Main moulding of a hot-swap server fan module. It faces the incoming air, holds the fan and latches into the server. 200,000 a year. Datum: fan axis at the inlet face, X up, Z with the air, mm.
- Bay: floor X−33, sides Y±33, depth Z0–48. Latch window at Y0, 7 wide, 6 high, 2 deep, top edge X37.5.
- Fan: 60 square, mouth Ø62 cut to 58 flats, face at Z4.3, on four grommets (bore 2.4, height 2.8) on a 50 square.
- Cover, pressed on along −Z: cap underside X45; plate's outer face Z46.4.
- Its holes: 6.4x2.7 (X29.9–32.6, Y±9.5); 4.9x1.8 (X31.8, Y±16.8); 10.4x2.1 (X20, Y32.2).
- Its feet: 6 wide, Y±14.2, reaching X−32.8. Dovetails: neck 2.4, flanks 35°, X−31, Y±25.
- Its lugs: 5.4 wide, X35.1–39.6, Y±21.5, down to Z0.7. Ribs: 1.4 wide, X42.8–45, Y±14.4.
- 40 N pull, no tools. Keep out a 12 mm finger. V-0.

The bay, fan and cover fix most faces; the latch is the hard part. I injection mould it in PC-ABS V0, which is tough enough for snap arms.

- **Latch:** a tongue 6 mm wide carries a catch 1.5 mm high with a 56° back, so the pull releases it. On a rigid root it would strain about 7%. The face round the root is therefore thinned to 1.1 mm over 22 mm, and twists too. First articles must be cycled for set.
- **Guard:** rings leave gaps of 5 to 7 mm. Bars 3.6 mm deep stiffen it.
- **Fan:** four 2.8 mm pegs stretch the 2.4 mm grommet bores. A lip 0.7 mm outside the flange limits backflow.
- **Cover:** two hooks on the shelf overlap its plate by 1.0 mm. Two 18 mm loops in the base snap over its feet; their 1.4 mm travel costs at most about 1.2% strain. Tenons, post and dovetail slots locate it, and windows take the lugs.
- **Moulding:** deep walls have 0.5° draft; the base stays flat outside for the bay.

The part in FreeCAD (millimetres):

```python
"""Carrier. Inlet guard with the latch tongue, and three walls round the fan."""

import FreeCAD as App
import Part
from FreeCAD import Vector
from math import radians, tan

HALF, DEPTH, WALL, DRAFT, EDGE = 33, 48, 2, 0.5, 0.5
CAP_X = 45
SLOPE = tan(radians(DRAFT))
PLAY = 0.2  # between mouldings, a side
GAP = 0.1  # round the cover's dovetails, a side
GUARD_D, GUARD_FLATS, DISC_D, RINGS, BAR, BAR_EDGE = 59.5, 57.5, 15.3, (27, 44), 1.5, 0.4
GUARD_RIB = 1.6  # the bars are deeper than the walls by this much
SHELF_X, SHELF_T, SHELF_TOP = 30.7, 1.8, -20
SIDE_DEPTH = 43.5
TONGUE_TIP, TONGUE_ROOT, TONGUE_W, TONGUE_R, TONGUE_SLOT = 32.7, 42.5, 6, 2.5, 1.7
TONGUE_T, PANEL_W, PANEL_BLEND = 1.1, 22, 1.5  # the tongue and the panel of the face that carries it
CATCH_X, CATCH_H, CATCH_LAND, CATCH_BACK = 36.1, 1.5, 0.4, 1
WINDOW_X, WINDOW_Y, WINDOW_L, WINDOW_W = 37.3, 21.5, 5, 6
NOTCH_Y, NOTCH_L, NOTCH_W = 14.4, 2.4, 1.8
DIMPLES, DIMPLE_D, DIMPLE_H, PIP_D = [(29, 25.3), (29, -25.3), (-30.5, 0)], 2.4, 0.3, 1
PEG_D, PEG_H = 2.8, 6
LIP_GAP, LIP_T, LIP_H, LIP_R = 0.7, 1.2, 4, 1
POST_X, POST_L = 20, 10  # on the side wall
TENON_Y, TENON_W, TENON_LEAD = 16.8, 4.5, 0.8  # on the shelf
HOOK_Y, HOOK_W, HOOK_L, HOOK_BARB = 9.5, 6, 9, 1.1  # on the shelf
FOOT_Y = 14.2
FOOT_W = 6
FOOT_SLOT = 2
LOOP_W, LOOP_L = 10, 18  # the arms of the base that snap over the feet
RAMP_W, RAMP_H, SLIT = 0.9, 1.4, 1.2
TIE_Y, TIE_W, TIE_FLARE, TIE_LEAD = 25, 2.4, 35, 4  # dovetails in the base
REAR_X, REAR_Z = -31, 46.4  # end and outer face of the outlet guard
FAN = 60
FAN_HOLES = 50
SHELF_FACE = SHELF_X + SHELF_T
UP = Vector(0, 0, 1)


def polygon_face(points):
    return Part.Face(Part.makePolygon(points + points[:1]))


def draft(outline, travel, angle=DRAFT):
    """A convex outline extruded along travel, with every side leaning in by angle."""
    inset = travel.Length * tan(radians(angle))
    end = []
    for i, point in enumerate(outline):
        a = (outline[i - 1] - point).normalize()
        b = (outline[(i + 1) % len(outline)] - point).normalize()
        end.append(point + (a + b) * (inset / a.cross(b).Length) + travel)
    sides = [[outline[i - 1], outline[i], end[i], end[i - 1]] for i in range(len(outline))]
    faces = [polygon_face(points) for points in [outline, end] + sides]
    return Part.makeSolid(Part.makeShell(faces))


def drafted_box(x, y, z, length, width, height, angle=DRAFT):
    """A box from its lower corner, with drafted sides."""
    outline = [
        Vector(x, y, z), Vector(x + length, y, z),
        Vector(x + length, y + width, z), Vector(x, y + width, z),
    ]
    return draft(outline, Vector(0, 0, height), angle)


def block(x, y, z, length, width, height):
    """A box centred on x and y, standing on z."""
    return Part.makeBox(length, width, height, Vector(x - length / 2, y - width / 2, z))


def profile(points, reach):
    """An outline in x and z, extruded by reach to both sides."""
    face = polygon_face([Vector(x, -reach, z) for x, z in points])
    return face.extrude(Vector(0, 2 * reach, 0))


def upright_edges(shape, x):
    """The edges along z at x."""
    return [
        e for e in shape.Edges
        if all(abs(v.X - x) < 1e-4 for v in e.Vertexes)
        and abs(e.Vertexes[0].Z - e.Vertexes[-1].Z) > 1e-4
    ]


def guard_openings():
    """Twenty openings between a disc, two rings and eight spokes."""
    height = WALL + GUARD_RIB
    lost = height * SLOPE
    width = GUARD_D + BAR
    openings = Part.makeCone(GUARD_D / 2, GUARD_D / 2 - lost, height)
    openings = openings.common(drafted_box(-GUARD_FLATS / 2, -width / 2, 0, GUARD_FLATS, width, height))
    for d in RINGS[::-1]:
        outer, inner = (d + BAR) / 2, (d - BAR) / 2
        ring = Part.makeCone(outer, outer + lost, height).cut(Part.makeCone(inner, inner - lost, height))
        openings = openings.cut(ring)
    openings = openings.cut(Part.makeCone(DISC_D / 2, DISC_D / 2 + lost, height))
    for start, angle in ((0, 0), (RINGS[0] / 2, 45)):
        spoke = drafted_box(start, -BAR / 2, 0, HALF, BAR, height, -DRAFT)
        for turn in range(4):
            openings = openings.cut(spoke.rotated(Vector(0, 0, 0), UP, angle + 90 * turn))
    return openings


def guard_pad():
    """What deepens a guard's bars, with a collar round them and a cross over the disc."""
    base_point = Vector(0, 0, WALL)
    pad = Part.makeCylinder(GUARD_D / 2 + BAR, GUARD_RIB, base_point)
    pad = pad.cut(Part.makeCylinder(DISC_D / 2 - BAR, GUARD_RIB, base_point))
    pad = pad.fuse(block(0, 0, WALL, 2 * DISC_D, BAR, GUARD_RIB))
    pad = pad.fuse(block(0, 0, WALL, BAR, 2 * DISC_D, GUARD_RIB))
    return pad.removeSplitter()


def tongue_blank(grow=0):
    x = TONGUE_TIP - grow
    width = TONGUE_W + 2 * grow
    blank = Part.makeBox(TONGUE_ROOT - x, width, WALL, Vector(x, -width / 2, 0))
    return blank.makeFillet(TONGUE_R + grow, upright_edges(blank, x))


def tenon_profile(length, lead, reach):
    """Drafted sides with a lead-in at the top, extruded by reach to both sides."""
    half = length / 2
    top = half - (DEPTH - SIDE_DEPTH) * SLOPE
    side = [(half, SIDE_DEPTH), (top + lead * SLOPE, DEPTH - lead), (top - lead, DEPTH)]
    return profile(side + [(-x, z) for x, z in side[::-1]], reach)


def tenons():
    """The shelf's two tenons and the side wall's post, as thick as the tops of their drafted walls."""
    lost = (SIDE_DEPTH - WALL) * SLOPE
    x = SHELF_X + (SHELF_T + lost) / 2
    solids = []
    for x, y, length, width, lead_x, lead_y in (
        (x, -TENON_Y, SHELF_T - lost, TENON_W, TENON_LEAD / 2, TENON_LEAD),
        (x, TENON_Y, SHELF_T - lost, TENON_W, TENON_LEAD / 2, TENON_LEAD),
        (POST_X, HALF - WALL / 2, POST_L, WALL - 2 * lost, TENON_LEAD, TENON_LEAD / 2),
    ):
        along = tenon_profile(length, lead_x, width)
        across = tenon_profile(width, lead_y, length).rotated(Vector(0, 0, 0), UP, 90)
        solids.append(along.common(across).translated(Vector(x, y, 0)))
    return solids


def dovetail(length, play=0):
    """The cutter for one dovetail, wider toward the open end of the base."""
    neck = TIE_W / 2 + play
    wide = neck + length * tan(radians(TIE_FLARE))
    height = FOOT_SLOT + WALL
    z = REAR_Z + WALL - height
    outline = [
        Vector(REAR_X, -neck, z), Vector(REAR_X, neck, z),
        Vector(REAR_X - length, wide, z), Vector(REAR_X - length, -wide, z),
    ]
    return draft(outline, Vector(0, 0, height), -TIE_LEAD)


def slits(x, y, width, length):
    """What frees two snap arms from the wall at x."""
    step = (width + SLIT) / 2
    return [
        block(x, arm + side, REAR_Z - length, 2 * WALL, SLIT, length + WALL)
        for arm in (-y, y) for side in (-step, step)
    ]


def base_cuts():
    """Two loops in the base; the rubber presses the cover's feet against the ends of their slots."""
    slots = [
        block(-HALF, y, REAR_Z - FOOT_SLOT, 2 * WALL, FOOT_W + 2 * PLAY, FOOT_SLOT)
        for y in (-FOOT_Y, FOOT_Y)
    ]
    return slits(-HALF, FOOT_Y, LOOP_W, LOOP_L) + slots


def rounded_square(side, radius, z):
    c = side / 2 - radius
    arcs = [
        Part.makeCircle(radius, Vector(x, y, z), UP, 90 * i, 90 * i + 90)
        for i, (x, y) in enumerate([(c, c), (-c, c), (-c, -c), (c, -c)])
    ]
    edges = []
    for arc, following in zip(arcs, arcs[1:] + arcs[:1]):
        edges += [arc, Part.makeLine(arc.Vertexes[-1].Point, following.Vertexes[0].Point)]
    return Part.Wire(edges)


near, far = HOOK_Y - HOOK_W / 2, TENON_Y + TENON_W / 2

# it snaps over the outlet guard
hook = profile([
    (SHELF_X, WALL), (SHELF_FACE, WALL), (SHELF_FACE, REAR_Z), (SHELF_FACE + HOOK_BARB, REAR_Z),
    (SHELF_FACE + HOOK_BARB, DEPTH - RAMP_H), (SHELF_FACE, DEPTH), (SHELF_X + (DEPTH - WALL) * SLOPE, DEPTH),
], HOOK_W / 2)

# flat outside, where it meets the bay's floor; a ramp inside leads the feet in
ramp_x = -HALF + WALL - (DEPTH - WALL) * SLOPE - RAMP_W
ramp_end = ramp_x + 2 * (RAMP_W + RAMP_H * SLOPE)
base_profile = profile(
    [(-HALF, WALL), (ramp_end, WALL), (ramp_end, DEPTH - 2 * RAMP_H), (ramp_x, DEPTH), (-HALF, DEPTH)],
    2 * HALF,
)
base = drafted_box(-HALF - WALL, -FAN / 2, WALL, 2 * WALL, HALF + FAN / 2, DEPTH - WALL)
base = base.common(base_profile).cut(base_cuts())
for y in (-TIE_Y, TIE_Y):
    base = base.cut(dovetail(2 * WALL, GAP).translated(Vector(0, y, 0)))

# long lead-in, and a back that lets go under a firm pull
catch = profile([
    (TONGUE_TIP, 0), (CATCH_X, -CATCH_H), (CATCH_X + CATCH_LAND, -CATCH_H),
    (CATCH_X + CATCH_LAND + CATCH_BACK, 0),
], TONGUE_W)
catch = catch.common(tongue_blank().translated(Vector(0, 0, -WALL)))

# face with the inlet guard
carrier = Part.makeBox(HALF + CAP_X, 2 * HALF, WALL, Vector(-HALF, -HALF, 0))
carrier = carrier.fuse(guard_pad()).cut(guard_openings()).removeSplitter()
carrier = carrier.makeFillet(BAR_EDGE, [
    e for e in carrier.Edges
    if e.CenterOfMass.z < 1e-4 and e.CenterOfMass.x < CAP_X - 1e-4
])

# slot round the tongue
slot = tongue_blank(TONGUE_SLOT).cut(tongue_blank())
slot = slot.makeFillet(EDGE, upright_edges(slot, TONGUE_ROOT))
windows = [block(WINDOW_X, y, 0, WINDOW_L, WINDOW_W, WALL) for y in (-WINDOW_Y, WINDOW_Y)]
notches = [block(CAP_X, y, 0, 2 * NOTCH_L, NOTCH_W, WALL) for y in (-NOTCH_Y, NOTCH_Y)]
carrier = carrier.cut(slot).cut(windows).cut(notches)

# the face round the tongue is a thin panel, which twists and shares its strain
wide = PANEL_W / 2 + PANEL_BLEND
panel = draft([
    Vector(CAP_X, y, z) for y, z in (
        (-PANEL_W / 2, TONGUE_T), (PANEL_W / 2, TONGUE_T), (wide, WALL),
        (wide, 2 * WALL), (-wide, 2 * WALL), (-wide, WALL),
    )
], Vector(SHELF_FACE - CAP_X, 0, 0))
carrier = carrier.cut(panel).fuse(catch)

# beyond the shelf the face is drafted toward its edge
drafted = profile(
    [(SHELF_FACE, WALL), (CAP_X, WALL), (CAP_X, WALL - (CAP_X - SHELF_FACE) * SLOPE)],
    HALF,
)
carrier = carrier.cut(drafted)
for x, y in DIMPLES:
    dimple = Part.makeCylinder(DIMPLE_D / 2, DIMPLE_H, Vector(x, y, 0))
    carrier = carrier.cut(dimple.cut(Part.makeCylinder(PIP_D / 2, DIMPLE_H, Vector(x, y, 0))))

for x, y, length, width in (
    (-HALF, HALF - WALL, HALF + SHELF_FACE, WALL),  # side wall
    (SHELF_X, SHELF_TOP, SHELF_T, HALF - SHELF_TOP),  # shelf
):
    carrier = carrier.fuse(drafted_box(x, y, WALL, length, width, SIDE_DEPTH - WALL))

# under hooks and tenons the shelf's outer face stays upright; only the inner one is drafted
for y in (near, -far):
    carrier = carrier.fuse(
        Part.makeBox(SHELF_T / 2, far - near, SIDE_DEPTH - WALL, Vector(SHELF_FACE - SHELF_T / 2, y, WALL))
    )

for tenon in tenons():
    carrier = carrier.fuse(tenon)

carrier = carrier.fuse(base)
for y in (-HOOK_Y, HOOK_Y):
    carrier = carrier.fuse(hook.translated(Vector(0, y, 0)))
carrier = carrier.cut(slits(SHELF_FACE, HOOK_Y, HOOK_W, HOOK_L))

# the shelf ends lower between the hooks
carrier = carrier.cut(block(SHELF_FACE, 0, REAR_Z - HOOK_L, 2 * WALL, 2 * near, HOOK_L))

# a lip round the fan's flange throttles the air that runs back
inside = FAN + 2 * LIP_GAP
lead = LIP_H * tan(radians(2 * DRAFT))
flange = Part.makeLoft([
    rounded_square(inside, LIP_R, WALL),
    rounded_square(inside + 2 * lead, LIP_R + lead, WALL + LIP_H),
], True, True)
outside = inside + 2 * LIP_T
lip = drafted_box(-outside / 2, -outside / 2, WALL, outside, outside, LIP_H, 2 * DRAFT).cut(flange)
carrier = carrier.fuse(lip)

# pegs for the fan
r, tip = PEG_D / 2, WALL + PEG_H
neck = r - PEG_H * SLOPE
peg = Part.makeCone(r, neck, PEG_H - EDGE, Vector(0, 0, WALL))
peg = peg.fuse(Part.makeCone(neck, r - EDGE, EDGE, Vector(0, 0, tip - EDGE)))
for x in (-FAN_HOLES / 2, FAN_HOLES / 2):
    for y in (-FAN_HOLES / 2, FAN_HOLES / 2):
        carrier = carrier.fuse(peg.translated(Vector(x, y, 0)))

result = carrier.removeSplitter()
Part.show(result)
```
